A running robot's left foot has a metal bracket that carries the bending. What's missing is the body that fills the space between that bracket and a bought running-shoe sole. Take the ankle's centre as origin, with y backward and z up.

- Bracket plate: x ±26, y −70 to 100, z −35 to −30. Four M5 screws come down through it at x ±18, y −41 and 38.
- Bracket keel: x ±7, top at z −17, running forward to y −115, where it spans z −26 to −20.
- Ankle ears and heel posts stand on the plate within x ±26. Two push rods end at x ±36, y 58, z 0, with eyes 22 across.
- The shin's fork holds the ankle from both sides, at x ±22 to ±31, and reaches 17 below the ankle's centre. The foot rolls 20° each way in it.
- Sole: glued below. Its bed is flat at z −41 and, from about y −70, rises 27 in 120 toward the toe. It is 300 long and about 110 wide at the ball, where its bed is 93 wide.

One foot takes 1,550 N, centred near y −88. Road use, dry. We need 20 a year.

The body has a curved outside, a keel tunnel and a fitted well, and 20 a year pay for no mould. It is printed in PA12 powder, which needs no supports in the tunnel.

It slides over the bracket from the front, so the well is open at the heel. The bracket bears on the nylon below it; beside and above it there is 0.3 mm of play. A 6 mm floor fills the gap between plate and sole, and holds four threaded inserts for the M5 screws.

The load lies ahead of the plate, under the keel's nose. If those 14 × 45 mm take it all, the nylon is squeezed with 1,550 / 630 = 2.5 MPa, which is little for PA12. A ridge along the instep thickens the roof over the keel.

Beside the ankle the walls drop to z −31. That is 20 mm below the rod eyes when the foot is level, so the rods can move as the foot tilts. The shin's fork comes lower: at 20° of roll its outer edge lies 31 × sin 20° + 17 × cos 20° = 27 mm below the ankle's centre, still 4 mm above the walls. The underside follows the sole's bed for a full glue joint.

CAD program (CadQuery, mm):

```python
"""Left foot. It slides over the bracket from the front."""

import math
import cadquery as cq

PRINT_PLAY = 0.3
HEEL_HALF = 26
FOOT_BASE = (-35, -30)
FOOT_SPAN = (-70, 100)
FOOT_WELL = (-48, 66)
KEEL, KEEL_TOP, KEEL_TOE, KEEL_HEEL = 7, -17, (-115, -26, -20), (72, -26)  # half width; y, underside and top under the ball of the foot; where it falls away, and to what
FOOT_SCREWS = [(x, y) for x in (-18, 18) for y in (-41, 38)]
FOOTBED = [(140, -41), (-70, -41, 220), (-190, -14)]
FOOT_ROWS = [(114, -12, 12, -50, -32), (100, -27, 27, -56, -26), (70, -33, 33, -56, -24), (20, -31, 33, -56, -22), (-25, -37, 39, -56, -12), (-60, -44, 44, -56, -8),
             (-100, -47, 44, -52, -14), (-135, -41, 33, -44, -14), (-160, -26, 16, -34, -13), (-170, -13, 2, -28, -15)]
INSTEP_ROWS = [(-40, -13, 13, -24, -2), (-62, -12, 12, -24, -2), (-100, -11, 8, -26, -9), (-135, -10, 4, -24, -11), (-158, -8, -1, -20, -14)]  # the ridge over the keel


def oval(y, x0, x1, z0, z1, fullness):
    """A smooth section: fullness 2 is an ellipse, 4 nearly a box."""
    wave = lambda v: math.copysign(abs(v) ** (2 / fullness), v)
    angles = [math.radians(15 + 30 * k) for k in range(12)]
    points = [((x0 + x1 + (x1 - x0) * wave(math.cos(a))) / 2, (z0 + z1 + (z1 - z0) * wave(math.sin(a))) / 2) for a in angles]
    return cq.Workplane("XZ", origin=(0, y, 0)).spline(points, periodic=True, parameters=list(range(13)), makeWire=True).val()


def skin(rows, fullness=2):
    """A loft along y through rows (place, from, to, from, to)."""
    return cq.Workplane(obj=cq.Solid.makeLoft([oval(*row, fullness) for row in rows]))


def keel_outline(grown=0):
    (foot, _), (front, back), (toe, under, over) = FOOT_BASE, FOOT_SPAN, KEEL_TOE
    return [(back + grown, foot), (back + grown, KEEL_HEEL[1] + grown), (KEEL_HEEL[0], KEEL_TOP + grown), (front, KEEL_TOP + grown), (toe - grown, over + grown), (toe - grown, under), (front, foot)]


def above_footbed():
    heel, (y, z, radius), toe = FOOTBED
    return (
        cq.Workplane("YZ", origin=(-80, 0, 0))
        .polyline([heel, (y, z), toe, (toe[0], 40), (heel[0], 40)])
        .close()
        .extrude(160)
        .edges(cq.selectors.NearestToPointSelector((0, y, z)))
        .fillet(radius)
    )


(foot, top), (front, back), half, heel = FOOT_BASE, FOOT_WELL, HEEL_HALF + PRINT_PLAY, FOOTBED[0][0]
toe_end = FOOT_SPAN[0] - PRINT_PLAY

well = cq.Workplane("XY", origin=(0, front, foot)).box(2 * half, heel - front, -foot, centered=(True, False, False))
toe_slot = cq.Workplane("XY", origin=(0, toe_end, foot)).box(2 * half, front - toe_end, top + PRINT_PLAY - foot, centered=(True, False, False))
keel_slot = cq.Workplane("YZ").polyline(keel_outline(PRINT_PLAY)).close().extrude(KEEL + PRINT_PLAY, both=True)
opening = cq.Workplane("YZ").polyline([(front - 10, 0), (front + 22, -31), (back + 8, -31), (back + 20, 0)]).close().extrude(60, both=True)

result = (
    skin(FOOT_ROWS, 2.4)
    .union(skin(INSTEP_ROWS))
    .intersect(above_footbed())
    .cut(well)
    .cut(toe_slot)
    .cut(keel_slot)
    .cut(opening)
)
screw_holes = cq.Workplane("XY", origin=(0, 0, foot)).pushPoints(FOOT_SCREWS).circle(6 / 2).extrude(FOOTBED[0][1] - foot)
result = result.cut(screw_holes)
```
